Inside a robot's elbow, four leads from the wrist must plug into four leads from the base. Please design what holds the sockets.

The datum is the forearm's axis, seen from behind. Two M6 pillars end in one plane, 27 mm above the axis and 46 mm to either side. The wrist's leads come out of a 24 mm hole on the axis, and that way must stay open. Everything goes in through a rounded opening 152 mm wide and 162 mm high, whose middle lies 6 mm below the axis.

The sockets are M12 panel types with an M16 body, a 20 mm collar behind and a nut of 19 mm across flats in front. They suit panels up to 4 mm. A fitter must be able to turn each plug by hand. Loads are just plugging and lead weight; the elbow is closed but may see condensation. 300 a year.

A flat plate does this. It is 48 × 112 mm with 10 mm corners, and starts 17 mm above the axis, so it stays 5 mm clear of the leads' hole. Its top is at 65 mm, and it passes the rear opening.

The four 16.2 mm holes stand in one row, 51 mm up, at 13 and 39 mm to either side. That 26 mm pitch leaves 4 mm between the nuts across their corners, and room for fingers on the plugs. The row lies above the two pillar screws, so sockets and screws don't get in each other's way.

I choose 3 mm mild steel. It suits the sockets and doesn't flex noticeably when a plug is pushed home between pillars 92 mm apart. Laser cutting makes the outline and all six holes in one go, with no tool to pay for. Zinc plating deals with condensation and keeps the sockets' contact faces bare of paint.

The part in build123d (millimetres):

```python
"""Socket plate. Seen from behind, x points up from the forearm's axis and y to the left; z = 0 is the face on the pillars."""

import math
from typing import NamedTuple
from build123d import *

PITCH = {3: 0.5, 4: 0.7, 5: 0.8, 6: 1, 8: 1.25, 10: 1.5, 12: 1.75, 16: 2}
CLEAR = {3: 3.4, 4: 4.5, 5: 5.5, 6: 6.6, 8: 9, 10: 11, 12: 13.5, 16: 17.5}


class Bolts(NamedTuple):
    """A set of screws: thread, length, the thickness that they clamp, and their places on the face."""

    m: int
    length: int
    grip: float
    places: tuple

    @property
    def thread(self):
        return math.ceil(self.length - self.grip + 1.5 * PITCH[self.m])

    @property
    def drilled(self):
        return self.thread + math.ceil(2 * PITCH[self.m])

    @property
    def dowel(self):
        """The place of a dowel on the screws' circle, midway between the first two."""
        (x, y), (u, v) = self.places[:2]
        return polar(math.hypot(x, y), math.degrees(math.atan2(y + v, x + u)))


def polar(r, angle):
    return r * math.cos(math.radians(angle)), r * math.sin(math.radians(angle))


def grid(xs, ys):
    return tuple((x, y) for x in xs for y in ys)


def facing(way, at, x=0, y=0):
    """The plane square to an axis at that coordinate, looking along `way`, with its origin at x, y of the other two axes."""
    sign = 1 if way[0] == "+" else -1
    if way[1] == "X":
        return Plane((at, x, y), (0, 0, 1), (sign, 0, 0))
    if way[1] == "Y":
        return Plane((x, at, y), (1, 0, 0), (0, sign, 0))
    return Plane((x, y, at), (1, 0, 0), (0, 0, sign))


SOCKET_PLATE, SOCKET_PLATE_UP, SOCKET_PLATE_T, SOCKET_PLACES = (48, 112), 41, 3, [(51, left) for left in (-39, 39, 13, -13)]
PILLAR_BOLTS = Bolts(6, 12, SOCKET_PLATE_T, grid((27,), (-46, 46)))
PANEL_HOLE = 16.2
CENTRE = ((0, 0),)


def holes(plane, section, places):
    """Cuts holes of that half section, (radius, height) from the mouth down, into the face `plane` of the piece being built."""
    tool = Solid.revolve(Face(Wire.make_polygon([(r, 0, z) for r, z in [(0, section[0][1]), *section, (0, section[-1][1])]])), 360, Axis.Z)
    with Locations(plane), Locations(*places):
        add(tool, mode=Mode.SUBTRACT)


def bored(plane, d, depth, places=CENTRE, above=0, lead=0):
    """Flat-bottomed holes; `above` clears what stands over the face, `lead` chamfers the mouth."""
    holes(plane, [(d / 2 + lead, 0), (d / 2, -lead), (d / 2, -depth)] if lead else [(d / 2, above), (d / 2, -depth)], places)


def passed(plane, bolts, depth=None):
    """Clearance holes for a set of screws."""
    bored(plane, CLEAR[bolts.m], depth or bolts.grip, bolts.places)


def outline(points, radius=0):
    """A polygon with rounded corners: one radius, or one for each corner."""
    radii = radius if isinstance(radius, (list, tuple)) else [radius] * len(points)
    face = Face(Wire.make_polygon(points))
    for point, r in zip(points, radii):
        if r:
            face = face.fillet_2d(r, [face.vertices().sort_by_distance(Vector(*point))[0]])
    return face if face.normal_at().Z > 0 else -face


def rounded(width, height, r, x=0, y=0):
    return outline([(x + sx * width / 2, y + sy * height / 2) for sx, sy in ((-1, -1), (1, -1), (1, 1), (-1, 1))], r)


top = facing("+Z", SOCKET_PLATE_T)
with BuildPart() as plate:
    extrude(rounded(*SOCKET_PLATE, 10, SOCKET_PLATE_UP), SOCKET_PLATE_T)
    bored(top, PANEL_HOLE, SOCKET_PLATE_T, SOCKET_PLACES)
    passed(top, PILLAR_BOLTS)

result = plate.part
```
